- Purpose: the end of a moulded plastic pushrod, where a magnet on a motor shaft takes hold, pushes and pulls.
- Datum: the rod's top face, 6 mm in diameter.
- Magnet: flat face, 8 mm across, 13 N pull. It may turn on the cap when the user swivels the pipette.
- Spring: 6.7 mm inside, 7.8 mm outside, pressing up with 3 to 7 N from below, round the rod.
- The cap travels in a bore of 8.4 mm.
- Plastic will be moulded round whatever reaches into the rod; at least 1.4 mm of it must remain all round.
- Push: up to 40 N.
- Autoclaved at 121 °C.
- 3,000 a year.

A magnet needs iron and an autoclave needs stainless. Ferritic 430 is both, where the common austenitic grades would hardly be attracted.

The head is 8 mm across, matching the magnet and clearing the bore by 0.2 mm a side. It is 1.5 mm thick, and its rim outside the 6 mm rod is the spring's seat.

A 3 mm shank reaches 6 mm into the rod and leaves 1.5 mm of plastic round it. A knurl resists the magnet's drag when the user swivels the pipette. A groove, 2.2 mm in diameter and 1.5 mm wide, resists the pull. The magnet's 13 N and the spring's 7 N both draw the cap out of the rod. At 20 N the neck carries 20 / 3.8 mm² = 5.3 MPa, and the plastic in the groove 20 / 14.1 mm² = 1.4 MPa in shear.

It is turned from 8 mm bar. The magnet's face is finished in a second set-up, because a parting-off pip would hold the magnet away.

The part in FreeCAD (millimetres):

```python
"""Pushrod cap. A knurled and grooved insert of magnetic stainless: the spring's seat and the coupling magnet's armature. The shank's knurl is not drawn"""

import FreeCAD as App
import Part
from FreeCAD import Vector

CAP, CAP_THICK, CAP_SHANK, CAP_LONG, CAP_NECK, CAP_GROOVE = 8, 1.5, 3, 6, 2.2, (-4, -2.5)


def turned(*profile):
    """A solid of revolution about z from (diameter, height) corners."""
    points = [Vector(d / 2, 0, z) for d, z in profile]
    face = Part.Face(Part.makePolygon(points + points[:1]))
    return face.revolve(Vector(0, 0, 0), Vector(0, 0, 1), 360)


low, high = CAP_GROOVE

result = turned((0, -CAP_LONG), (CAP_SHANK - 0.6, -CAP_LONG), (CAP_SHANK, 0.5 - CAP_LONG), (CAP_SHANK, low), (CAP_NECK, low), (CAP_NECK, high), (CAP_SHANK, high),
              (CAP_SHANK, 0), (CAP, 0), (CAP, CAP_THICK), (0, CAP_THICK))
Part.show(result)
```
